- Joins a forearm rail of a worn hand control to the padded cradle under the arm, and anchors the strap over it. One each side; 24 a year.
- Datum: the front rail screw's centre, on the rail's inner face.
- Rail: 16 mm deep, centred on the datum, ending 18 mm behind it. M4 screws at 0 and 12 mm behind.
- Cradle: its upright legs lie against the same face below the rail. M4 screws 27.5 mm below the rail's two. The legs are slotted, so the cradle can be raised.
- At its highest setting the cradle's folded corners reach up to 39 mm below the datum.
- Strap: 20 mm wide, 1.5 mm thick, centred 4 mm behind the datum, passing out over the rail's top edge.
- Load: 17 N up or down from the cradle.
- Indoors, close to damp skin.

The job is a flat plate between two rows of screws, so it is cut by laser from 4 mm 5052 sheet, which stands damp skin without a coating. Four millimetres gives the M4 threads more than five turns, so no nuts lie against the arm.

The plate is 28 mm wide and 51 mm tall. It ends 34 mm below the datum, 5 mm above the cradle's corners at their highest, so it never rides on a bend. The top rises 17 mm to carry a 21.5 x 4 mm strap slot. The slot starts 9 mm up, 1 mm above the rail, so the strap can pass out over the edge. That leaves 4 mm of metal above it.

An 18 x 14 mm window between the screw rows saves weight. The 5 mm of metal on each side is ample for 17 N. Corners are rounded and the plate is tumbled, because it lies by the skin.

CAD program (OpenSCAD, mm):

```openscad
// Hanger. Joins rail and cradle, and ends above the cradle's bends at its highest setting.
//
// Drawn flat, with X forward along the arm and Y up. The datum, the front rail screw's centre, is at X = -103, Y = 0.

$fn = 96;

PLATE = 4;  // thickness of the sheet
RAIL_SCREWS = [-103, -115];
HANGER_FRONT = -93;
CRADLE_WIDTH = 28;
CRADLE_X = HANGER_FRONT - CRADLE_WIDTH / 2;
CRADLE_SCREW_Z = -27.5;
HANGER_BOTTOM = -34;
HANGER_WINDOW = [18, 14];
HANGER_WINDOW_Z = -14;
EAR_TOP = 17;
STRAP_SLOT = [21.5, 4];
STRAP_Z = 11;

module rounded_rectangle(size, r) {
    offset(r = r)
        square([size[0] - 2 * r, size[1] - 2 * r], center = true);
}

module hanger_outline() {
    difference() {
        translate([CRADLE_X, (EAR_TOP + HANGER_BOTTOM) / 2])
            rounded_rectangle([CRADLE_WIDTH, EAR_TOP - HANGER_BOTTOM], 3);
        translate([CRADLE_X, STRAP_Z])
            rounded_rectangle(STRAP_SLOT, 1);
        translate([CRADLE_X, HANGER_WINDOW_Z])
            rounded_rectangle(HANGER_WINDOW, 4);
    }
}

HANGER_TAPS = [for (x = RAIL_SCREWS, z = [0, CRADLE_SCREW_Z]) [x, z]];

module hanger() {
    linear_extrude(height = PLATE)
        difference() {
            hanger_outline();
            for (tap = HANGER_TAPS)
                translate(tap)
                    circle(d = 4);
        }
}

hanger();
```
